The closed end of a water electrolyser stack needs a plate that spreads the pull of twelve M8 rods over a pack whose frames bear on a 154 mm square. Measured from the plate's centre, the rods stand 85.5 mm out on each of the four sides, at −47.5, 0 and +47.5 mm along it; they pull 50 kN in all when hot, through washers of 16 mm diameter on the outer face. Two stacking pins, each with a spigot of 6.06 mm diameter and 8 mm length, are pressed into the inner face at (−69, 38) and (69, −38); the plate stands on its lower edge in a bay 210 mm wide, may see splashes of dilute potassium hydroxide at 80 °C, and 300 are needed a year.

Bending between the rods sets the thickness. About the centre line the rods give 1,465 N m and the pack takes back about 963, which leaves 502 N m. Two rod holes reduce the width there to 172 mm. At 15 mm thick the section modulus is 172 × 15² / 6 = 6,450 mm³, so the stress is 78 MPa. A 10 mm plate would reach 175 MPa, above the 170 MPa proof stress of 316L.

I choose 316L because it stands splashes of the alkali. The blank is ground flat, then milled and drilled. It is 190 mm square, which leaves 1.5 mm outside each washer. Rod holes are 9 mm.

The pin seats are reamed to 6 mm H7, 9 mm deep for the 8 mm spigot, so the pin stops on its shoulder and not on the bottom. They are blind, with nearly 4 mm of steel left under the drill point. Chamfers of 0.5 mm lead the pins in and break the plate's edges.

The part in OpenSCAD (millimetres):

```openscad
// Blind plate.

$fn = 96;

END_W = 190;
END_T = 15;
END_R = 10;
END_CHAMFER = 0.5;  // on the rims; also at the mouths of plain holes
DRILL_POINT = 140;  // under the blind plate's pin seats
ROD_HOLE = 9;
ROD_STEP = 47.5;
ROD_OFFSET = 85.5;
PIN_BORE = 6;  // reamed H7 in the blind plate
PIN_BORE_L = 9;
PIN_PILOT = 5.8;
PIN_PILOT_L = 10;
PIN_X = 69;
PIN_Y = 38;
PINS = [[-PIN_X, PIN_Y], [PIN_X, -PIN_Y]];
ROD_ROW = [-ROD_STEP, 0, ROD_STEP];
RODS = [
    for (a = ROD_ROW) [a, ROD_OFFSET],
    for (a = ROD_ROW) [ROD_OFFSET, -a],
    for (a = ROD_ROW) [-a, -ROD_OFFSET],
    for (a = ROD_ROW) [-ROD_OFFSET, a]
];  // clockwise from the top left

eps = 0.01;

// What a drill takes out, from z = 0 upward: the full diameter to the depth, and its point.
module drilled(diameter, depth) {
    r = diameter / 2;
    rotate_extrude()
        polygon([[0, 0], [r, 0], [r, depth], [0, depth + r / tan(DRILL_POINT / 2)]]);
}

// The chamfer at the mouth of a hole that opens at z = 0 and runs upward.
module mouth(diameter) {
    r = diameter / 2;
    translate([0, 0, -eps])
        cylinder(h = END_CHAMFER + eps, r1 = r + END_CHAMFER + eps, r2 = r);
}

// A through hole for a rod, chamfered at both ends.
module rod_hole() {
    r = ROD_HOLE / 2;
    rotate_extrude()
        polygon([
            [0, -eps],
            [r + END_CHAMFER + eps, -eps],
            [r, END_CHAMFER],
            [r, END_T - END_CHAMFER],
            [r + END_CHAMFER + eps, END_T + eps],
            [0, END_T + eps]
        ]);
}

// A guide pin's seat, from z = 0 upward.
module pin_seat() {
    drilled(PIN_PILOT, PIN_PILOT_L);
    translate([0, 0, -eps])
        cylinder(h = PIN_BORE_L + eps, d = PIN_BORE);
    mouth(PIN_BORE);
}

// The plate before its pin seats: the outline and the rod holes.
module end_plate() {
    corner = END_W / 2 - END_R;
    difference() {
        hull()
            for (x = [-corner, corner], y = [-corner, corner])
                translate([x, y, 0]) {
                    cylinder(h = END_T, r = END_R - END_CHAMFER);
                    translate([0, 0, END_CHAMFER])
                        cylinder(h = END_T - 2 * END_CHAMFER, r = END_R);
                }
        for (p = RODS)
            translate(p)
                rod_hole();
    }
}

difference() {
    end_plate();
    for (p = PINS)  // seats of the guide pins
        translate([p[0], p[1], END_T])
            rotate([180, 0, 0])
                pin_seat();
}
```
